We have to keep condensate away from thermoelectric elements that swing between 0 and 100 °C. They sit in a chamber with a circuit board running through its wall, so one seal is needed below the board and an identical one above it: 6,000 a year for 3,000 instruments.

Measure from the chamber's centre. Each gap is 2.8 mm high. The lower seal lies between the board and a flat aluminium seat, 136 x 112 mm with 10 mm corners. The upper lies between the board and a plastic frame, whose flat underside is 138 x 114 mm outside. Solder joints and leads need everything within x ±55 and y ±45 kept free. Clamp screws of 4 mm pass at x ±75.2, y ±42.

The same screws press the elements with 3,680 N in all, and whatever force the seal takes is lost to them.

The seal must close two rough gaps with little force, so I choose a soft closed-cell silicone sponge. It stands the temperature and doesn't soak up water.

It is 4 mm thick and is squeezed to 2.8 mm, by 30%, which leaves room for tolerance in the gap. The outside matches the aluminium seat, 136 x 112 mm with 10 mm corners, and stays clear of the clamp screws. The opening is 120 x 96 mm, which clears the leads by at least 3 mm.

That leaves a web of 8 mm all round: wide enough to cut and handle without tearing, and an area of about 3,600 mm². At an estimated 0.05 MPa it takes some 180 N, a twentieth of the clamp's force. A plain flat frame can be cut from sheet with a steel-rule die, and it fits either way up in both places.

The part in FreeCAD (millimetres):

```python
"""Gasket."""

import FreeCAD as App
import Part
from FreeCAD import Vector


GASKET = ((136, 112, 10), (120, 96, 2), 4)


def pad(size, z0, z1, r):
    """A rectangle with corner radius r, from z0 to z1."""
    box = Part.makeBox(size[0], size[1], z1 - z0, Vector(-size[0] / 2, -size[1] / 2, z0))
    corners = [e for e in box.Edges if abs(e.tangentAt(e.FirstParameter).z) > 0.9]
    return box.makeFillet(r, corners)


def foam_frame(outer, inner, thickness):
    frame = pad(outer, 0, thickness, r=outer[2])
    return frame.cut(pad(inner, 0, thickness, r=inner[2]))


result = foam_frame(*GASKET)
Part.show(result)
```
